- Base of the first of two gas flowmeters; also passes gas on to the second. 10,000 a year.
- Datum: vertical axis z, with z = 0 on the axis x of two connectors. These have R1/8 taper threads and 4 mm bores, and end 8 mm either side of z.
- Flow tube: 12.5 mm shoulder at z = 13.8. Below it, a 10.2 mm step 2 long, then an 8 mm foot down to z = 7.8 in an 8 x 1.5 O-ring.
- Cover: 19.5 mm mouth at z = 15, on a 21 x 1.5 O-ring, held by an M28x1 collar from z = 6 up.
- Needle valve along +y at z = -2.8: cone of 16° closing on a 4.5 mm edge at y = 5.5; M12x1 gland, washer 15.5 x 1.5 at y = 13.2.
- Outlet below: G3/8 male with EN 560 cone.
- 3 bar, 19 in a fault; 9.3 N m at the feed port.

Every thread is either on the vertical axis or square to it, so I turn the block from C360 brass bar, 31 mm across, then drill and tap the three side ports.

All passages are straight drillings. A 4 mm gallery at z = 2 joins the connectors. A 3.5 mm hole rises from it to the tube. Gas comes back outside the tube and drops through a 2.5 mm hole, 7.5 mm off the axis. That position opens just outside the 12.5 mm tube, inside the cover's seal, and runs down into the needle's chamber. Behind the needle seat a 2.5 mm drilling leads to the outlet, 1.5 mm below the gallery.

The tube's socket is 10.4 mm across and the cover's recess 1.2 mm deep, so both 1.5 mm O-rings are squeezed 20%. A chamfer leads the tube's ring in. Thread reliefs at both ends let collar and outlet nut run fully on.

The model, in FreeCAD:

```python
"""Through block."""

import FreeCAD as App
import Part
from FreeCAD import Vector
from math import cos, radians, sin, tan


class Thread:
    def __init__(self, name, d, pitch, core):
        self.name, self.d, self.pitch, self.core = name, d, pitch, core


G38 = Thread("G3/8", 16.66, 1.337, 15)  # ISO 228, EN 560 hose connection
R18 = Thread("R1/8", 9.73, 0.907, 8.6)  # ISO 7-1: taper on the connectors, parallel (Rp) in the blocks
M12F = Thread("M12x1", 12, 1, 11)
M28F = Thread("M28x1", 28, 1, 27)
EDGE, LEAD, PIPE_LEAD = 0.3, 0.7, 0.9  # broken edge; chamfers that start fine and pipe threads
BLOCK_D = 31
BLOCK_BOTTOM = -11.5
SEAM_Z = 5.8
OUTLET_NECK = 3.15
BLOCK_TOP = 15
OUTLET_END = -28.5
CONE_D, CONE_ANGLE, OUTLET_BORE, OUTLET_BORE_Z = 12.5, 37, 8, -14  # EN 560 cone
THROUGH_PORTS = (0, 180)
VALVE_PORT = 90
SIDE_FLOOR = 4.5
SIDE_TAP = 6
GALLERY_D, GALLERY_Z, WAY_D, RETURN_D, RETURN_Y = 4, 2, 3.5, 2.5, 7.5
NEEDLE_Z, GLAND_SPOT_Y, GLAND_SPOT_D = -2.8, 13.2, 16
NEEDLE_SEAT_D, NEEDLE_FLOOR_Y, NEEDLE_SEAT_Y, GLAND_TAP_Y = 4.5, 3, 5.5, 7
CORD, SQUEEZED, GROOVE_W = 1.5, 1.2, 2  # all O-rings
COVER_RING = 21
TUBE_RING = 8
TUBE_Z = BLOCK_TOP - SQUEEZED
TUBE_FOOT, TUBE_STEP, TUBE_PLAY = 6, 2, 0.2  # the foot reaches 3 past its O-ring's middle; the step shuts the ring in
TUBE_SOCKET_D, TUBE_SOCKET_Z = TUBE_RING + 2 * SQUEEZED, TUBE_Z - TUBE_STEP - GROOVE_W
TUBE_PILOT_Z = TUBE_Z - TUBE_FOOT - 0.5
UPWARD = (Vector(0, 0, 0), Vector(0, 0, 1))


def bore(d, z0, z1, to=None, on=UPWARD):
    """A cylinder from z0 to z1, or a cone that ends at the diameter `to`."""
    origin, axis = on
    start = origin + axis * z0
    if to is None:
        return Part.makeCylinder(d / 2, z1 - z0, start, axis)
    return Part.makeCone(d / 2, to / 2, z1 - z0, start, axis)


def drilled(d, z0, z1, on=UPWARD):
    """A hole drilled from z1 down to z0, with the point of a 118 degree drill."""
    return bore(d, z0, z1, on=on).fuse(bore(0, z0 - 0.3 * d, z0, d, on))


def root(thread):
    """Diameter of a male thread's relief or plain end."""
    return round(thread.d - 1.4 * thread.pitch, 1)


def taper(length, angle):
    """What a diameter changes by over a drafted length."""
    return 2 * length * tan(radians(angle))


def radial(angle, z=0):
    """An origin on the piece's axis and the direction that runs outward from it."""
    return Vector(0, 0, z), Vector(cos(radians(angle)), sin(radians(angle)), 0)


def block_blank():
    """Its outlet is G3/8 with the inner cone of EN 560."""
    cone = (CONE_D - OUTLET_BORE) / taper(1, CONE_ANGLE / 2)
    neck_z = BLOCK_BOTTOM - OUTLET_NECK
    outlet_r, block_r, cover_r = G38.d / 2, BLOCK_D / 2, M28F.d / 2
    up_from_outlet = (Vector(0, 0, 0), Vector(0, 0, -1))
    profile = [
        (0, OUTLET_END),
        (outlet_r - PIPE_LEAD, OUTLET_END),
        (outlet_r, OUTLET_END + PIPE_LEAD),
        (outlet_r, neck_z - PIPE_LEAD),
        (outlet_r - PIPE_LEAD, neck_z),
        (root(G38) / 2, neck_z),
        (root(G38) / 2, BLOCK_BOTTOM),
        (block_r - PIPE_LEAD, BLOCK_BOTTOM),
        (block_r, BLOCK_BOTTOM + PIPE_LEAD),
        (block_r, SEAM_Z - EDGE),
        (block_r - EDGE, SEAM_Z),
        (root(M28F) / 2, SEAM_Z),
        (root(M28F) / 2, SEAM_Z + GROOVE_W),
        (cover_r, SEAM_Z + GROOVE_W),
        (cover_r, BLOCK_TOP - LEAD),
        (cover_r - LEAD, BLOCK_TOP),
        (0, BLOCK_TOP),
    ]
    outline = Part.makePolygon([Vector(x, 0, z) for x, z in profile + profile[:1]])
    blank = Part.Face(outline).revolve(Vector(0, 0, 0), Vector(0, 0, 1), 360)
    for tool in (
        bore(COVER_RING + 2 * CORD, TUBE_Z, BLOCK_TOP),
        bore(TUBE_SOCKET_D, TUBE_SOCKET_Z, TUBE_Z),
        bore(TUBE_SOCKET_D, TUBE_Z - 0.8, TUBE_Z, TUBE_SOCKET_D + 2 * EDGE),  # lead-in for the O-ring
        bore(TUBE_RING + TUBE_PLAY, TUBE_PILOT_Z, TUBE_Z),
        bore(CONE_D, OUTLET_END, OUTLET_END + cone, OUTLET_BORE),
        drilled(OUTLET_BORE, -OUTLET_BORE_Z, -OUTLET_END, up_from_outlet),
        drilled(WAY_D, -NEEDLE_Z, -OUTLET_END, up_from_outlet),  # from the needle seat to the outlet
        drilled(WAY_D, GALLERY_Z, TUBE_Z),  # from the gallery up to the tube
    ):
        blank = blank.cut(tool)
    return blank.removeSplitter()


block = block_blank()
for angle in THROUGH_PORTS:
    block = block.cut(bore(R18.core, SIDE_FLOOR, BLOCK_D / 2, on=radial(angle)))
    block = block.cut(bore(R18.d, SIDE_TAP, BLOCK_D / 2 + 1, on=radial(angle)))
block = block.cut(drilled(GALLERY_D, -SIDE_TAP, SIDE_FLOOR, radial(0, GALLERY_Z)))

valve = radial(VALVE_PORT, NEEDLE_Z)
for tool in (
    bore(GLAND_SPOT_D, GLAND_SPOT_Y, BLOCK_D / 2 + 1, on=valve),
    bore(M12F.d, GLAND_TAP_Y, GLAND_SPOT_Y, on=valve),
    bore(M12F.core, NEEDLE_SEAT_Y, GLAND_TAP_Y, on=valve),
    bore(NEEDLE_SEAT_D, NEEDLE_FLOOR_Y, NEEDLE_SEAT_Y, on=valve),
    drilled(RETURN_D, 0, NEEDLE_FLOOR_Y, valve),
    bore(RETURN_D, NEEDLE_Z, TUBE_Z, on=(Vector(0, RETURN_Y, 0), Vector(0, 0, 1))),  # from the cover down to the needle
):
    block = block.cut(tool)

result = block.removeSplitter()
Part.show(result)
```
